- Passes the drive from a first to a second toothed belt where a small robot's forearm rolls.
- Datum: elbow axis; x along the shaft.
- Two bearings, 5 × 11 × 5, at x 9 to 14 and 24 to 29, in one bush.
- Input pulley outside one bearing: bore 5, belt centred at x 3.5, M3 set screws at x −4.
- Output pulley outside the other: bore 5, belt centred at x 36, M3 set screws at x 36.
- Each pulley has two set screws, a quarter turn apart.
- Room for the shaft: x −8 to 42.5.
- Peak torque 0.71 N m, both ways; output belt pull 93 N, input 31 N.
- Paint mist; it cannot be reached without opening the joint.
- 200 a year.

Both pulleys hang outside the bearings, so bending decides. The output belt pulls 9.5 mm from its bearing's middle: 93 × 9.5 / (π × 5³ / 32) = 72 MPa. Torsion adds 16 × 710 / (π × 5³) = 29 MPa of shear. Stainless 303 bears that at 5 mm and needs no coating, which suits a shaft shut away in damp air.

It is 49 mm long and ends inside its room at both sides. Each pulley gets a flat 0.5 mm deep and 7 mm long, both on the same side. One set screw bites on the flat and passes the torque; the second presses on the round beside it. The flat at the input runs out at the shaft's end, which leaves 6.5 mm of it.

The bar is faced, its flats milled, and the diameter ground for the bearings. Chamfers of 0.4 mm lead bearings and pulleys on.

CAD program (CadQuery, mm):

```python
"""Roll countershaft. It is drawn along z: z here is the brief's x, and z = 0 lies at the elbow axis."""

import cadquery as cq

FLAT = 0.5
J4_SHAFT_ENDS = (-7, 42)

FLAT_LONG = 7
J4_COUNTERSHAFT = (5, J4_SHAFT_ENDS, (-4, 36))


def countershaft(d, ends, flats):
    shaft = (
        cq.Workplane("XY", origin=(0, 0, ends[0]))
        .circle(d / 2)
        .extrude(ends[1] - ends[0])
        .edges("%CIRCLE")
        .chamfer(0.4)
    )
    for z in flats:
        shaft = shaft.cut(
            cq.Workplane("XY", origin=(d / 2 - FLAT, 0, z))
            .box(d, 2 * d, FLAT_LONG, centered=(False, True, True))
        )
    return shaft


result = countershaft(*J4_COUNTERSHAFT)
```
